Everything in this bench heater stands on the part you're designing. Zero is on its underside below the heated well's centre, x forward, z up, mm.

- Four M4 pillars at (±70, ±66), carrying 55 N of weight in all.
- M3 rods that hold the top down: (±70, ±88.2) and (208, ±72).
- M4 feet: (-88, ±88), (190, ±88).
- Power board, M3 fixings at (133 and 203, ±55), held 6.8 above the floor.
- Two M4 earth points at (-60, -5) and (-35, -5), bare metal.
- A snap-in mains inlet, body 46.8 wide x 27.3 high, facing rearwards at x -113.4, centred on y 32, z 20. It grips 1.5 at most.

The housing leaves y ±118 up to x 128, ±113.4 beyond, and x 238.8 at the nose, with corners of about R35. Its rear wall has an opening up to 151 wide, centred on y 0 and reaching up to z 72; this part must close it, as mains parts lie behind. Spills and ethanol may reach it. It must be earthed. Yearly need: 1,000.

It must conduct to earth and hold threads, so it is sheet steel: DC01, 1.2 mm, laser cut with three bends. Powder coat keeps off rust, with the earth points masked.

The rear edge folds up 77 mm high and 170 mm wide to take the inlet and close the housing's rear opening, which it overlaps by 5 mm at the top and at least 9 mm at each side. Sheet and coat together stay under the inlet's 1.5 mm grip, and the opening is 0.4 mm larger than the body so that the coat doesn't close it. Both flanks fold up to 8 mm over 200 mm and stiffen the floor between the feet, where the pillars stand.

Over these folds it is 234 mm wide, and from x 128 the floor narrows to 225 mm to follow the housing's nose. Holes suit pressed-in hardware: 5.4 mm for the feet's clinch nuts, 4.2 mm for the board's standoffs and 4 mm for the earth studs. Pillars and rods get plain clearance holes for screws from below.

The part in FreeCAD (millimetres):

```python
"""Chassis."""

import math

import FreeCAD as App
import Part
from FreeCAD import Vector

SIDES = (-1, 1)


def corners(x, y):
    return [(i * x, j * y) for i in SIDES for j in SIDES]


WALL = 2.8
NOSE_BOW = 4
NOSE_R = 38
TIES = corners(70, 88.2)
NOSE_TIES = [(208, side * 72) for side in SIDES]
FOOT_HIGH = 8
FEET = [(x, side * 88) for x in (-88, 190) for side in SIDES]
CHASSIS_T, CHASSIS_REAR, CHASSIS_FLANK, CHASSIS_STEP, CHASSIS_HALF, CHASSIS_NOSE = 1.2, -113.4, 117, 128, 112.5, 236.5
BACK_WIDE, BACK_TOP, FLANK_X, FLANK_HIGH = 170, 85, (-92, 108), 8
PILLARS = corners(70, 66)
INLET_AT = (32, 28)
INLET_BODY = (46.8, 27.3)
INLET_HOLE = [size + 0.4 for size in INLET_BODY]  # hole and grip leave room for the powder coat
STUDS = [(-60, -5), (-35, -5)]  # the first stud takes the inlet's earth alone
POWER_X = 168
POWER_SCREWS = corners(35, 55)


def bowed(rear, front, half, bow, corner):
    """A plan with a bowed front and round front corners."""
    bow_r = (half**2 + bow**2) / (2 * bow)
    bow_x = front - bow_r
    # centre of the round corner at +y, tangent to the flank and the bow
    y = half - corner
    x = bow_x + math.sqrt((bow_r - corner) ** 2 - y**2)
    start = math.atan2(y, x - bow_x)
    middle = (start + math.pi / 2) / 2
    bow_end = (bow_x + bow_r * math.cos(start), bow_r * math.sin(start))
    corner_mid = (x + corner * math.cos(middle), y + corner * math.sin(middle))

    def at(point, side):
        return Vector(point[0], side * point[1], 0)

    return Part.Face(Part.Wire([
        Part.LineSegment(at((x, half), 1), at((rear, half), 1)).toShape(),
        Part.LineSegment(at((rear, half), 1), at((rear, half), -1)).toShape(),
        Part.LineSegment(at((rear, half), -1), at((x, half), -1)).toShape(),
        Part.Arc(at((x, half), -1), at(corner_mid, -1), at(bow_end, -1)).toShape(),
        Part.Arc(at(bow_end, -1), Vector(front, 0, 0), at(bow_end, 1)).toShape(),
        Part.Arc(at(bow_end, 1), at(corner_mid, 1), at((x, half), 1)).toShape(),
    ]))


def flange(long, high, t):
    """A right-angled bend, inside radius t, that leaves a sheet's edge along +x and stands high above its underside."""

    def at(x, z):
        return Vector(x, -long / 2, z)

    def mid(r):
        return at(r * math.sqrt(0.5), 2 * t - r * math.sqrt(0.5))

    profile = Part.Wire([
        Part.Arc(at(0, 0), mid(2 * t), at(2 * t, 2 * t)).toShape(),
        Part.LineSegment(at(2 * t, 2 * t), at(2 * t, high)).toShape(),
        Part.LineSegment(at(2 * t, high), at(t, high)).toShape(),
        Part.LineSegment(at(t, high), at(t, 2 * t)).toShape(),
        Part.Arc(at(t, 2 * t), mid(t), at(0, t)).toShape(),
        Part.LineSegment(at(0, t), at(0, 0)).toShape(),
    ])
    return Part.Face(profile).extrude(Vector(0, long, 0))


def chassis_floor():
    bend = 2 * CHASSIS_T
    nose = bowed(0, CHASSIS_NOSE, CHASSIS_HALF, NOSE_BOW, NOSE_R - WALL).extrude(Vector(0, 0, CHASSIS_T))
    rear = Part.makeBox(
        CHASSIS_STEP - CHASSIS_REAR - bend,
        2 * (CHASSIS_FLANK - bend),
        CHASSIS_T,
        Vector(CHASSIS_REAR + bend, bend - CHASSIS_FLANK, 0),
    )
    holes = []
    for places, d in ((TIES + NOSE_TIES, 4), (PILLARS, 4.5), (FEET, 5.4), (STUDS, 4), ([(POWER_X + x, y) for x, y in POWER_SCREWS], 4.2)):
        for x, y in places:
            holes.append(Part.makeCylinder(d / 2, CHASSIS_T + 2, Vector(x, y, -1)))
    return nose.fuse(rear).removeSplitter().cut(holes)


bend = 2 * CHASSIS_T
UP = Vector(0, 0, 1)

back = flange(BACK_WIDE, BACK_TOP - FOOT_HIGH, CHASSIS_T)
flanges = [back.rotated(Vector(0, 0, 0), UP, 180).translated(Vector(CHASSIS_REAR + bend, 0, 0))]
for side in SIDES:
    flank = flange(FLANK_X[1] - FLANK_X[0], FLANK_HIGH, CHASSIS_T)
    flank = flank.rotated(Vector(0, 0, 0), UP, side * 90)
    flanges.append(flank.translated(Vector(sum(FLANK_X) / 2, side * (CHASSIS_FLANK - bend), 0)))
chassis = chassis_floor().multiFuse(flanges).removeSplitter()

inlet_wide, inlet_high = INLET_HOLE
inlet = Part.makeBox(
    4,
    inlet_wide,
    inlet_high,
    Vector(CHASSIS_REAR - 2, INLET_AT[0] - inlet_wide / 2, INLET_AT[1] - FOOT_HIGH - inlet_high / 2),
)

result = chassis.cut(inlet)
Part.show(result)
```
